Under the nose of a small robot car, a 12 mm steel ball must roll freely in every direction and stay captive when the car is lifted; this part holds it, 20,000 times a year. Measured from the ball's centre, the floor is 6 mm below and the deck's underside 9.4 mm above, and two 2 x 8 mm tapping screws come down through the 1.6 mm deck at 8.2 mm to either side. A separate cap presses on the ball from above and takes the vertical load; its 13 mm flange fills the top 1.6 mm under the deck, with a 12.1 mm skirt below it, so what remains here is a sideways drag of some 5 N, dust, and 2 mm mat edges to clear.

Grease would catch the dust, so the steel has to slide on this part dry. That makes it acetal, injection moulded.

The ball goes in from above. Its seat has a radius of 6.15 mm, 0.15 mm of play, and narrows to a mouth 11.6 mm across, which a 12 mm ball can't pass. The rim ends 2.5 mm below the ball's centre and so 3.5 mm above the floor, clear of a 2 mm mat edge.

Above the seat the bore opens in a shoulder for the cap's flange. The whole inside therefore widens upward, and one core forms it and pulls straight out. Four slits 1.4 mm wide in the wall are open at the top as well, so they need no slides.

The screws enter two 5.2 mm bosses that merge with the wall. Their pilot holes are 1.6 mm wide and 7.2 mm deep; 6.4 mm of each screw gets below the deck, so it never reaches the bottom.

The part in CadQuery (millimetres):

```python
"""Caster cup."""

from math import atan2, cos, sin, sqrt
import cadquery as cq

DRAFT = 0.6  # degrees, the usual draft of the moulded walls
LEAD_IN = 0.3
BOARD = 1.6  # chassis, sonar board and card
TYRE_R = 22
MOTOR_H = 10
AXLE_Z = TYRE_R
DECK_Z = AXLE_Z - MOTOR_H / 2
BALL_D = 12
BALL_PLAY = 0.15
CUP_R, CUP_BOTTOM, MOUTH_R, CUP_SLIT_W, CUP_SLIT_Z = 8, -2.5, 5.8, 1.4, 3
CUP_TOP = DECK_Z - BOARD - BALL_D / 2
CUP_BOSS_X, CUP_BOSS_D, CUP_BOSS_Z = 8.2, 5.2, 1
PILOT = 1.6
PILOT_L = 7.2
CAP_R = 6.5
CAP_FLANGE = 1.6
SIDES = (-1, 1)  # right, left


def level(z):
    return cq.Workplane("XY", origin=(0, 0, z))


def cup_room():
    """The inside of the caster cup: mouth, ball seat, bore and the cap's shoulder."""
    seat, shoulder = BALL_D / 2 + BALL_PLAY, CUP_TOP - CAP_FLANGE
    lip = (MOUTH_R, -sqrt(seat ** 2 - MOUTH_R ** 2))
    half = atan2(lip[1], lip[0]) / 2
    return (
        cq.Workplane("XZ")
        .moveTo(*lip)
        .threePointArc((seat * cos(half), seat * sin(half)), (seat, 0))
        .lineTo(seat + 0.08, shoulder)
        .lineTo(CAP_R + 0.1, shoulder)
        .lineTo(CAP_R + 0.2, CUP_TOP)
        .lineTo(0, CUP_TOP)
        .lineTo(0, CUP_BOTTOM)
        .lineTo(MOUTH_R, CUP_BOTTOM)
        .close()
        .revolve(360, (0, 0, 0), (0, 1, 0))
    )


def cup_outside():
    """The caster cup and its two screw bosses as one solid."""
    cup = (
        level(CUP_TOP)
        .circle(CUP_R + 0.05)
        .extrude(CUP_BOTTOM - CUP_TOP, taper=DRAFT)
        .faces("<Z")
        .edges()
        .fillet(0.9)
    )
    bosses = (
        level(CUP_TOP)
        .pushPoints([(s * CUP_BOSS_X, 0) for s in SIDES])
        .circle(CUP_BOSS_D / 2)
        .extrude(CUP_BOSS_Z - CUP_TOP, taper=DRAFT)
    )
    return cup.union(bosses)


def make_caster_cup():
    return (
        cup_outside()
        .cut(cup_room())
        .copyWorkplane(level(CUP_SLIT_Z))
        .polarArray(CUP_R - 1, 45, 360, 4)
        .rect(4, CUP_SLIT_W)
        .cutBlind(CUP_TOP - CUP_SLIT_Z, taper=-DRAFT)
        .copyWorkplane(level(CUP_TOP))
        .pushPoints([(s * CUP_BOSS_X, 0) for s in SIDES])
        .cskHole(PILOT, PILOT + 2 * LEAD_IN, 60, depth=PILOT_L)
    )


result = make_caster_cup()
```
